This is the moving platform between a scissor lift and the turntable above it, in a robot for 1,000 kg. Datum: lift axis, x across, y aft.

On top:
- Slewing ring: twelve M8 on a 376 circle, first at 15 degrees; 10 mm dowels at (±188, 0).
- Skirt lugs: M5 at radii 316 and 334, on the diagonals.
- Pinion guard: M4 on an 88 circle round (0, 270), at −10, 30, 150 and 190 degrees, clear of the home target, which passes under the turntable at R312.

Underneath:
- Clevises at (±89, −88): four M5 on 32 × 32; dowels (±89, −122).
- Rails, x ±115: M5 at y 52, 112, 172.
- Guide sleeves round 25 mm posts at (±172, 175), (±206, −196): M5 threads on a 58 circle, tightened from above.
- Gearbox at (0, 270): 62 mm pilot, 3 high; M6 on 56 × 92. Its pinion's bearing, 62 × 14, sits above the pilot.
- M12 home switch at (−81, 301).
- Cable clamp: M4 at (211.5, 188) and (244.5, 188).

A camera looks up the axis through 100 mm. Load 10 kN, up to 100 off centre. The skirt's inside radius is 390. 400 a year.

Ring and rails need flat seats on both faces. Precision-milled 6061 plate has them as bought, so I rout the outline from it and leave the faces alone. It is 20 thick: the pinion's bearing and the gearbox pilot take 17 of that in one 62 mm bore, which keeps them coaxial.

The shape follows the loads. A disc of R212 lies under the slewing ring, which stiffens it. Four arms reach to R345 for guides and skirt, and a tab carries the gearbox. The eye is 110 across.

Two round dowels 376 apart would not enter two round holes drilled in separate set-ups. One gets a reamed hole. The other runs in a radial slot, 12 × 10.05 and 10 deep, which only stops rotation.

The sleeves' screws have 6 mm holes and heads sunk 8 deep. They can be tightened from above once the lift has run down and up, so the posts set the sleeves' places.

The part in CadQuery (millimetres):

```python
"""Carrier. From precision-milled plate, which is flat enough for the ring and the rails as sold."""

import math
import cadquery as cq

MODULE = 3
RING_TEETH = 160
PINION_TEETH = 20
RING_BOLT_R = 188
DOWEL_SLOT, CARRIER_SLOT_DEPTH = (2, 0.05), 10  # the slot's play along and across
PINION_Y = MODULE * (RING_TEETH + PINION_TEETH) / 2
PINION_BEARING = (35, 62, 14)  # 6007, in the carrier right under the teeth; it takes their side force off the gearbox
CARRIER_T = 20
CARRIER_R = 212
CARRIER_EYE = 110
TURN_PILOT = PINION_BEARING[1]
TURN_HOLES = (56, 92)
TURN_FLANGE_W = 108
GUARD_RS = (36, 52)
HOME_R = 312
HOME_TURN = 105
SKIRT_LUG_RS = (316, 334)
OUTER_X = 89
UPPER_RAIL_X = 115
FIXED_Y = -88
RAIL_Y = 42
RAIL_YS = (10, 70, 130)
BLOCK_HOLES = (32, 32)
CLEVIS_DOWEL_Y = 34
DOWEL_D = 10
FRONT_GUIDE = (206, -196)
REAR_GUIDE = (172, 175)
GUIDE_D = 25
SLEEVE_PCD = 58
SLEEVE_SPOT = (6, 11, 8)
CLAMP_AT = (228, 188)
CLAMP_HOLES = 33
LEAD_IN = 0.5
SIDES = (1, -1)


def polar(radius, turn):
    return radius * math.cos(math.radians(turn)), radius * math.sin(math.radians(turn))


def ring_of(radius, count, start=0, at=(0, 0)):
    return [(at[0] + x, at[1] + y) for x, y in (polar(radius, start + k * 360 / count) for k in range(count))]


def four(size, at=(0, 0)):
    return [(at[0] + sx * size[0] / 2, at[1] + sy * size[1] / 2) for sx in SIDES for sy in SIDES]


def two(apart, at=(0, 0)):
    return [(at[0] + s * apart / 2, at[1]) for s in SIDES]


GUIDES = [(s * x, y) for x, y in (REAR_GUIDE, FRONT_GUIDE) for s in SIDES]
SLEEVE_HOLES = ring_of(SLEEVE_PCD / 2, 4)
SLEEVE_SCREWS = [(x + dx, y + dy) for x, y in GUIDES for dx, dy in SLEEVE_HOLES]
SKIRT_SCREWS = [spot for radius in SKIRT_LUG_RS for spot in ring_of(radius, 4, 45)]
RING_BOLTS = ring_of(RING_BOLT_R, 12, 15)
RING_DOWELS = ring_of(RING_BOLT_R, 2)
HOME_AT = polar(HOME_R, HOME_TURN)
GUARD_SCREWS = [polar(sum(GUARD_RS) / 2, turn) for turn in (-10, 30, 150, 190)]  # clear of the home target's track
CLAMP_SCREWS = two(CLAMP_HOLES, CLAMP_AT)


def rounded(corners, radii):
    body = cq.Workplane("XY").polyline(corners).close().extrude(CARRIER_T)
    for (x, y), radius in zip(corners, radii):
        if radius:
            body = body.edges(cq.selectors.NearestToPointSelector((x, y, CARRIER_T / 2))).fillet(radius)
    return body


def rail_screws(x):
    return [(s * x, RAIL_Y + y) for s in SIDES for y in RAIL_YS]


def at_disc_rim(edge):
    center = edge.Center()
    return abs(math.hypot(center.x, center.y) - CARRIER_R) < 0.01 and abs(center.y) > 1


def carrier_plate():
    """A disc under the slewing ring, a tab for the turntable's drive, and four arms; the first is wider for the cable clamp, and the front ones for their guides."""
    tip, tab = SKIRT_LUG_RS[1] + 11, PINION_Y + TURN_FLANGE_W / 2 + 3
    plate = cq.Workplane("XY").circle(CARRIER_R).extrude(CARRIER_T)
    for k, knees in enumerate((((316, -54), (298, 32)), ((298, -32), (298, 32)), ((312, -42), (312, 30)), ((312, -30), (312, 42)))):
        arm = rounded([(150, -66), knees[0], (tip, -13), (tip, 13), knees[1], (150, 66)], [0, 20, 8, 8, 20])
        plate = plate.union(arm.rotate((0, 0, 0), (0, 0, 1), 45 + 90 * k))
    plate = plate.union(rounded([(54, 150), (54, tab), (-98, tab), (-98, PINION_Y + 16), (-50, PINION_Y - 32), (-50, 150)], [0, 10, 12, 15, 30]))
    return plate.edges("|Z").filter(at_disc_rim).fillet(12)


hole, spot, depth = SLEEVE_SPOT
slot_l, slot_w = DOWEL_D + DOWEL_SLOT[0], DOWEL_D + DOWEL_SLOT[1]
carrier = (
    carrier_plate()
    .faces(">Z")
    .workplane(origin=(0, 0, 0))
    .pushPoints([(0, 0)])
    .hole(CARRIER_EYE)
    .pushPoints(rail_screws(UPPER_RAIL_X) + [p for at in two(2 * OUTER_X, (0, FIXED_Y)) for p in four(BLOCK_HOLES, at)])
    .hole(5)
    .pushPoints(RING_BOLTS)
    .hole(8)
    .pushPoints(RING_DOWELS[:1] + two(2 * OUTER_X, (0, FIXED_Y - CLEVIS_DOWEL_Y)))
    .hole(DOWEL_D)
    .pushPoints(GUIDES)
    .hole(GUIDE_D + 3)
    .pushPoints(SLEEVE_SCREWS)
    .cboreHole(hole, spot, depth)
    .pushPoints(SKIRT_SCREWS)
    .hole(5)
    .pushPoints(four(TURN_HOLES, (0, PINION_Y)))
    .hole(6)
    .pushPoints([(x, PINION_Y + y) for x, y in GUARD_SCREWS] + CLAMP_SCREWS)
    .hole(4)
    .pushPoints([HOME_AT])
    .hole(12)
    .pushPoints([(0, PINION_Y)])
    .cskHole(TURN_PILOT, TURN_PILOT + 2 * LEAD_IN, 90)
    # a blind slot for the second dowel, with its lead-in
    .pushPoints(RING_DOWELS[1:])
    .slot2D(slot_l, slot_w)
    .cutBlind(-CARRIER_SLOT_DEPTH)
    .pushPoints(RING_DOWELS[1:])
    .slot2D(slot_l + 2 * LEAD_IN, slot_w + 2 * LEAD_IN)
    .cutBlind(-LEAD_IN, taper=45)
)

result = carrier
```
